Please design the cover over the elbow motor of our robot. It keeps out oil mist and dust, and comes off for service.

It sits on a flat machined land, 7.5 mm wide. Datum is the motor's axis on that land, x across and y up. The land's outer edge is a band stretched round two circles: radius 58 at (0, 0) and radius 19 at (−37, 70). Five M3 threads lie at (−49.2, −22.9), (9.4, −53.5), (54.1, −4.7), (−5.5, 68.0) and (−53.2, 39.4).

The motor's back stands 36 mm above the land, within 29 mm of the axis. It gets hot and wants at least 15 mm of air over it. People lean on the cover now and then. It will be bedded in sealant. Make 1,000 a year, in dark grey.

A deep, rounded shell needed a thousand times a year suits injection moulding, and ABS takes oil mist and the odd elbow. The wall is 2.5 mm.

The rim follows the land's outer edge. The shell rises 59 mm, which leaves about 20 mm of air over the motor. It narrows on the way up, so the side walls lean by 7° or more and the part leaves the mould easily. The upper edges are rounded to 8 mm.

Screws through the top would have to be about 65 mm long. Instead, each screw stands in a notch cut into the side, with a 2.5 mm floor on the land. Short M3 screws then do, and a driver reaches them straight from above. The notches are 7 mm wide at the screw, flare outward and have 1.5° of draft. The holes are 3.4 mm, which allows for the spread of a moulded part.

The part in build123d (millimetres):

```python
"""Side cap."""

import math
from collections import namedtuple
from build123d import *

X, Y, Z = Vector(1, 0, 0), Vector(0, 1, 0), Vector(0, 0, 1)
Pad = namedtuple("Pad", "name way at w h r over")  # a milled face, w x h with corners r, cleared to "over" above it
Holes = namedtuple("Holes", "name way points d depth kind")  # kind: drill, sink, ream, ream through, tap, tap through


def flanks(circles):
    """For an outline drawn anticlockwise round circles (x, y, r): the way that each straight side faces, in degrees."""
    pairs = zip(circles, circles[1:] + circles[:1])
    return [math.degrees(math.atan2(b[1] - a[1], b[0] - a[0]) - math.acos((a[2] - b[2]) / math.dist(a[:2], b[:2]))) for a, b in pairs]


def on_arc(circle, angle, inset=0):
    x, y, r = circle
    return x + (r - inset) * math.cos(math.radians(angle)), y + (r - inset) * math.sin(math.radians(angle)), angle


def on_flank(circles, k, part, inset):
    between = [a + (b - a) * part for a, b in zip(circles[k], circles[(k + 1) % len(circles)])]
    return on_arc(between, flanks(circles)[k], inset)


DRAFT = 1.5
SLOPE = math.tan(math.radians(DRAFT))
PITCH = {3: 0.5, 4: 0.7, 5: 0.8, 6: 1, 8: 1.25}
CLEAR = {3: 3.4, 4: 4.5, 5: 5.5, 6: 6.6}
TEARDROP = [(0, 0, 58), (-37, 70, 19)]
CAP_EDGE = 3.7
REAR_TILT = 37
REAR = Plane(Pos(-16, 0, 137) * Rot(0, 90 - REAR_TILT, 0))  # a slanted face elsewhere on the robot, under another cap; this cap makes no use of it
Cap = namedtuple("Cap", "levels blend wall flare screws cove", defaults=[None])  # levels: height, tilt, outline; flare: of the notch round each screw
SIDE_CAP = Cap([(0, 0, TEARDROP), (47, 0, [(3, -2, 48), (-25, 50, 13)]), (59, 0, [(3, -2, 38), (-19, 38, 8)])], 8, 2.5, 5,
               [on_arc(TEARDROP[0], a, CAP_EDGE) for a in (205, 280, 355)] + [on_flank(TEARDROP, k, t, CAP_EDGE) for k, t in ((0, 0.6), (1, 0.45))])
CAP_FLOOR, NOTCH_W = 2.5, 7
REAR_FACE = Pad("rear cap face", REAR.z_dir, REAR.origin + REAR.x_dir * 66, 176, 106, 10, 8)


def facing(way, at=(0, 0, 0)):
    """The plane through at that looks along way; its x is the piece's x, or y if it looks along x."""
    return Plane(origin=at, x_dir=Y if abs(way.X) > 0.999 else X - way * way.X, z_dir=way)


def outline(circles, inset=0):
    """The face inside a band stretched round circles (x, y, r)."""
    ways, edges = flanks(circles), []
    for k, circle in enumerate(circles):
        start, sweep = ways[k - 1], (ways[k] - ways[k - 1]) % 360
        edges.append(Edge.make_three_point_arc(*(on_arc(circle, start + sweep * t, inset)[:2] for t in (0, 0.5, 1))))
        edges.append(Edge.make_line(on_arc(circle, ways[k], inset)[:2], on_arc(circles[(k + 1) % len(circles)], ways[k], inset)[:2]))
    return Face(Wire(edges))


def turned(*points, mode=Mode.ADD):
    """A body of revolution about z from its (radius, z) corners; a third number rounds a corner."""
    half = Face(Wire.make_polygon([(r, 0, z) for r, z, *_ in points]))
    for r, z, blend in (corner for corner in points if len(corner) == 3):
        half = half.fillet_2d(blend, half.vertices().sort_by_distance((r, 0, z))[:1])
    revolve(half, Axis.Z, mode=mode)


def pilot_hole(holes):
    """Diameter and depth of the drill that goes before a tap or a reamer."""
    if holes.kind.startswith("ream"):
        return holes.d - 0.2, holes.depth + 1
    return holes.d - PITCH[holes.d], holes.depth + 3 * PITCH[holes.d]


def drill(*patterns):
    rooms = []
    for holes in patterns:
        r, floor = holes.d / 2, [(0, -holes.depth)]
        if holes.kind in ("tap", "ream"):
            d, depth = pilot_hole(holes)
            floor = [(d / 2, -holes.depth), (d / 2, -depth), (0, -depth - d / 2 * math.tan(math.radians(20)))]
        with BuildPart(mode=Mode.PRIVATE) as room:
            turned((0, 0), (r, 0), (r, -holes.depth), *floor)
        rooms += [facing(holes.way, p) * room.part for p in holes.points]
    add(rooms, mode=Mode.SUBTRACT)


def cap_form(cap, wall=0):
    """The outside of a cap with a notch for each screw or, with wall, the room inside it."""
    with BuildPart() as form:
        last = len(cap.levels) - 1
        steps = [(0, 1.1)] + [(0.6, 1)] * (last - 1) + [(1, 0.45 if last > 1 else 0.9)]  # how far each level drops and draws in, in walls
        loft([Pos(0, 0, h - wall * drop) * Rot(0, tilt, 0) * outline(rim, wall * draw) for (h, tilt, rim), (drop, draw) in zip(cap.levels, steps)], ruled=True)
        planes = [Plane(Pos(0, 0, h - wall * drop) * Rot(0, tilt, 0)) for (h, tilt, _), (drop, _) in zip(cap.levels[1:], steps[1:])]
        fillet([e for e in form.edges() if any(all(abs(p.to_local_coords(e @ t).Z) < 0.01 for t in (0, 1)) for p in planes)], cap.blend - wall)
        for side in (Y, -Y) if cap.cove else ():
            extrude(Plane((0, 0, 0), side, side.cross(Z)) * outline(cap.cove, -wall), REAR_FACE.w, both=True, mode=Mode.SUBTRACT)
        for x, y, angle in cap.screws:
            notch = [(0, 0, NOTCH_W / 2 + wall), (10, 0, NOTCH_W / 2 + wall + cap.flare)]
            loft([Pos(x, y, z) * Rot(0, 0, angle) * outline(notch, -z * SLOPE) for z in (-1 if wall else CAP_FLOOR, 60)], mode=Mode.SUBTRACT)
    return form.part


def cap_holes(cap):
    return Holes("screw holes", Z, [Vector(x, y, CAP_FLOOR) for x, y, _ in cap.screws], CLEAR[3], CAP_FLOOR, "drill")


cap = SIDE_CAP

with BuildPart() as shell:
    add(cap_form(cap))
    add(cap_form(cap, cap.wall), mode=Mode.SUBTRACT)
    drill(cap_holes(cap))

result = shell.part
```
